Where a robot's cable loom drops into its outer arm, the bundle, 29.6 mm thick, must stay on the elbow axis so that it twists rather than swings as the joint turns by 146° either way. The piece wanted here holds it there with a cable tie 4 mm wide and 1 mm thick, and is fixed to an upright sheet leg whose inner face lies 44 mm from the axis and has two holes for M3 screws, 10 mm apart on a level line. It works indoors under a cover, warmed by motors, carries little more than the loom's own pull, and is needed 400 times a year.

The load is small and the shape is a block with a hollow, a slot and two blind holes, so at 400 a year I print it in PA12 powder and need no mould.

The block is 20 mm wide and 12 mm high and reaches from the leg to 12.3 mm from the axis. Its end is hollowed to a radius of 14.8 mm, the bundle's own, so the bundle beds 2.5 mm deep and cannot slide sideways. The hollow flares by 1.5 mm at top and bottom, which keeps an edge off the twisting leads.

The tie passes through a slot 5 mm high and 2 mm wide, with 4.2 mm of material between it and the hollow. Printed threads would wear, so two 4 mm holes in the rear face take M3 heat-set inserts; each has at least 3 mm of wall round it.

The model, in build123d:

```python
"""Loom saddle."""

from typing import NamedTuple
from build123d import *

HANG = (Align.CENTER, Align.CENTER, Align.MAX)
PITCH = {3: 0.5, 4: 0.7, 5: 0.8, 6: 1, 8: 1.25, 10: 1.5, 16: 1.5}  # ISO metric coarse, but fine for M16
CLEAR = {3: 3.4, 4: 4.5, 5: 5.5, 6: 6.6, 8: 9}  # ISO 273 medium


class Holes(NamedTuple):
    """Equal holes: their mouths, the way into the material, and whether they are drilled, tapped, reamed, sunk flat or countersunk."""
    spots: list
    way: tuple
    d: float
    depth: float
    kind: str = "drill"
    through: bool = False


COUNTERSINK = {CLEAR[3]: 6.8, CLEAR[5]: 11.3}  # ISO 10642 M3 and M5
HARNESS_R = 14.8
TIE_W = 4
TIE_T = 1
INSERT_D = 4
INSERT_L = 5
LEG_Y = 46
LEG_T = 2
SADDLE_HALF = 10
SADDLE_H = 12
SADDLE_SCREWS = 5
SADDLE_SLOT = 19


def cut_holes(*sets):
    """A blind thread is drilled three pitches deeper, and a blind reamed hole has 2 of its drill below it."""
    for holes in sets:
        with Locations(*[Plane(spot, z_dir=-Vector(holes.way)) for spot in holes.spots]):
            Cylinder(holes.d / 2, holes.depth, align=HANG, mode=Mode.SUBTRACT)
            if holes.kind == "tap" and not holes.through:
                Cylinder((holes.d - PITCH[holes.d]) / 2, holes.depth + 3 * PITCH[holes.d], align=HANG, mode=Mode.SUBTRACT)
            if holes.kind == "ream" and not holes.through:
                Cylinder((holes.d - 0.2) / 2, holes.depth + 2, align=HANG, mode=Mode.SUBTRACT)
            if holes.kind == "countersink":
                Cone(holes.d / 2, COUNTERSINK[holes.d] / 2, (COUNTERSINK[holes.d] - holes.d) / 2, align=HANG, mode=Mode.SUBTRACT)


def half_section(corners):
    """The half section of a turned piece through corners (diameter, z), or (diameter, z, chamfer)."""
    with BuildSketch(Plane.XZ) as sketch:
        with BuildLine():
            Polyline(*[(corner[0] / 2, corner[1]) for corner in corners], close=True)
        make_face()
        for d, z, *size in corners:
            if size:
                chamfer(sketch.vertices().sort_by_distance((d / 2, z, 0))[0], size[0])
    return sketch.sketch


def slab(x0, x1, y0, y1, z0, z1, mode=Mode.ADD):
    with Locations((x0, y0, z0)):
        Box(x1 - x0, y1 - y0, z1 - z0, align=Align.MIN, mode=mode)


SADDLE_HOLES = Holes([(s * SADDLE_SCREWS, LEG_Y - LEG_T, 0) for s in (1, -1)], (0, -1, 0), INSERT_D, INSERT_L + 3)

with BuildPart() as saddle:
    slab(-SADDLE_HALF, SADDLE_HALF, 0, LEG_Y - LEG_T, -SADDLE_H / 2, SADDLE_H / 2)
    revolve(half_section([(0, -SADDLE_H), (2 * HARNESS_R + 3, -SADDLE_H), (2 * HARNESS_R + 3, -SADDLE_H / 2), (2 * HARNESS_R, -TIE_W), (2 * HARNESS_R, TIE_W), (2 * HARNESS_R + 3, SADDLE_H / 2), (0, SADDLE_H / 2)]), Axis.Z, mode=Mode.SUBTRACT)
    slab(-SADDLE_HALF, SADDLE_HALF, 0, HARNESS_R - 2.5, -SADDLE_H / 2, SADDLE_H / 2, Mode.SUBTRACT)
    slab(-SADDLE_HALF, SADDLE_HALF, SADDLE_SLOT, SADDLE_SLOT + 2 * TIE_T, -TIE_W / 2 - 0.5, TIE_W / 2 + 0.5, Mode.SUBTRACT)
    cut_holes(SADDLE_HOLES)

result = saddle.part
```
